- Clamps a rubber splash skirt round the brushes of a floor-scrubbing robot.
- The skirt is 3 mm thick and lies outside a steel rim. Its outer face follows a straight front, 430 mm long, then an arc of 128 mm radius at each end. Each arc turns through 156° and runs out into a 55 mm straight. The back is open.
- Heights are measured down from the deck's underside: the rim ends at 24 mm, the skirt's top edge is at 2 mm.
- Six M4 threads in the rim, all 12 mm down: on the front, 150 mm to each side of the middle; at the outermost point of each arc; and on each rear straight, 35 mm past the arc.
- Always wet; hands touch it when brushes are changed.
- 150 a year.

Screws alone would pinch the rubber at six points and let it sag between them. A continuous strap spreads the grip. It has to follow two arcs and stay clean in detergent, so I cut a strip of 1.5 mm stainless steel and roll both ends to an inner radius of 128 mm.

It is 18 mm high and centred on the screws, from 3 to 21 mm below the deck. That keeps it 1 mm under the skirt's top edge and 3 mm above the rim's foot, so there is always steel behind the rubber that it presses.

The holes are 4.5 mm for M4. The strap runs 20 mm past the last screw on each side, as far as the skirt does. The longest span is 300 mm, along the front; if the rubber gapes there in use, that is where a further screw belongs.

Developed, it is about 1.24 m long. Its edges are brushed to 0.3 mm, since fingers pass them at every brush change. Brushing alone would leave the two corners at each end square, and they could cut a wet finger. So all four are rounded to 5 mm when the strip is cut, and brushed like the rest.

The model, in build123d:

```python
"""Skirt strap, where it sits with the deck down: z counts up from the floor, the deck's underside is at z = 72, and +y is forward."""

from math import atan2, cos, sin, tan
from build123d import *

CUT = Mode.SUBTRACT
UP = (0, 0, 1)
FORE = (0, 1, 0)
RIGHT = (1, 0, 0)
SIDES = (-1, 1)
EDGE_BREAK, CUT_OUT = 0.3, 23  # a radius brushed onto long sheets that a hand meets, and the least opening that gets it
CLEAR = {3: 3.4, 4: 4.5, 5: 5.5, 6: 6.6, 8: 9, 10: 11}  # ISO 273, medium
BRUSHES = ((-215, 210), (0, 115), (215, 210))
DECK_R = 125
SKIRT_T = 3
STRAP_T = 1.5
END_R = 5  # rounds the corners of the free ends, which wet hands pass


def at(point, z=UP, x=None):
    """A place whose z axis points along z."""
    return Plane(origin=point, z_dir=z, x_dir=x or (FORE if abs(Vector(z).normalized().X) > 0.999 else Vector(RIGHT) - Vector(z).normalized() * Vector(z).normalized().X)).location


def bore(d, places, depth=12):
    """Holes along the z axis of each place, depth to either side of it."""
    with Locations(*places):
        Cylinder(d / 2, 2 * depth, mode=CUT)


def folded(points, t, r):
    """The section of a sheet t thick along a middle line; r, or a point's third number, is the inner radius of a bend."""
    line = [Vector(*p[:2]) for p in points]
    ways = [(b - a).normalized() for a, b in zip(line, line[1:])]
    sides = []
    for side in SIDES:
        shift = [Vector(-w.Y, w.X) * (side * t / 2) for w in ways]
        edges, last = [], line[0] + shift[0]
        for k in range(1, len(line) - 1):
            a, b = ways[k - 1], ways[k]
            turn = atan2(a.cross(b).Z, a.dot(b))
            reach = ((points[k][2] if len(points[k]) > 2 else r) + t / 2) * tan(abs(turn) / 2)
            start, end = line[k] - a * reach + shift[k - 1], line[k] + b * reach + shift[k]
            if (start - last).length > 1e-4:
                edges.append(Edge.make_line(last, start))
            edges.append(Edge.make_tangent_arc(start, a, end))
            last = end
        if (line[-1] + shift[-1] - last).length > 1e-4:
            edges.append(Edge.make_line(last, line[-1] + shift[-1]))
        sides.append((edges, line[0] + shift[0], line[-1] + shift[-1]))
    (one, a0, a1), (other, b0, b1) = sides
    face = Face(Wire([*one, Edge.make_line(a1, b1), *other, Edge.make_line(a0, b0)]))
    return face if face.normal_at().Z > 0 else -face


def raised(face, z0, z1, mode=Mode.ADD, taper=0):
    """Extrudes a figure in plan from one height to another."""
    extrude(Pos(0, 0, z0) * face, z1 - z0, dir=UP, mode=mode, taper=taper)


def creases(part):
    """The edges at which two faces meet at an angle."""
    sides = {}
    for face in part.faces():
        for edge in face.edges():
            sides.setdefault(edge, []).append(face)
    return [e for e, f in sides.items() if len(f) == 2 and f[0].normal_at(e @ 0.5).get_angle(f[1].normal_at(e @ 0.5)) > 3]


def break_edges(part, t, size):
    """Rounds the outline and the cut-outs of a sheet t thick on both of its faces, but not its screw holes. A size of 0 leaves it as cut."""
    if size:
        skins = [f for f in part.faces() if 2 * f.area / f.outer_wire().length > t]
        rims = {e for f in skins for w in f.wires() if w.bounding_box().diagonal > CUT_OUT for e in w.edges()}
        fillet([e for e in creases(part) if e in rims], size)


def mirrored(points):
    """A figure's right half, and its left half after it."""
    return points + [(-p[0], *p[1:]) for p in points[::-1]]


DECK_SWEEP = atan2(BRUSHES[2][1] - BRUSHES[1][1], BRUSHES[2][0])
SKIRT_Z = 60


def skirt_end(r, along):
    """A place on the straight that runs back from the right brush, r from its centre."""
    s, c = sin(DECK_SWEEP), cos(DECK_SWEEP)
    return BRUSHES[2][0] + r * s - along * c, BRUSHES[2][1] - r * c - along * s


def skirt_screws(r):
    (x, y), s, c = BRUSHES[2], sin(DECK_SWEEP), cos(DECK_SWEEP)
    right = [((150, y + r), (0, 1)), ((x + r, y), (1, 0)), (skirt_end(r, 35), (s, -c))]
    return [at((k * p[0], p[1], SKIRT_Z), (k * n[0], n[1], 0)) for k in SIDES for p, n in right]


def round_the_deck(r, t, z0, z1, hole):
    """A strip of inner radius r round the side brushes, open at the back so that the water reaches the squeegee."""
    (x, y), middle = BRUSHES[2], r + t / 2
    raised(folded(mirrored([skirt_end(middle, 55), (x + middle / tan(DECK_SWEEP / 2), y + middle)]), t, r), z0, z1)
    bore(hole, skirt_screws(r))


edge_break = EDGE_BREAK

with BuildPart() as strap:
    round_the_deck(DECK_R + SKIRT_T, STRAP_T, SKIRT_Z - 9, SKIRT_Z + 9, CLEAR[4])
    fillet([e for e in creases(strap.part) if e.length < 2 * STRAP_T], END_R)  # only the four corners have creases this short
    break_edges(strap.part, STRAP_T, edge_break)

result = strap.part
```
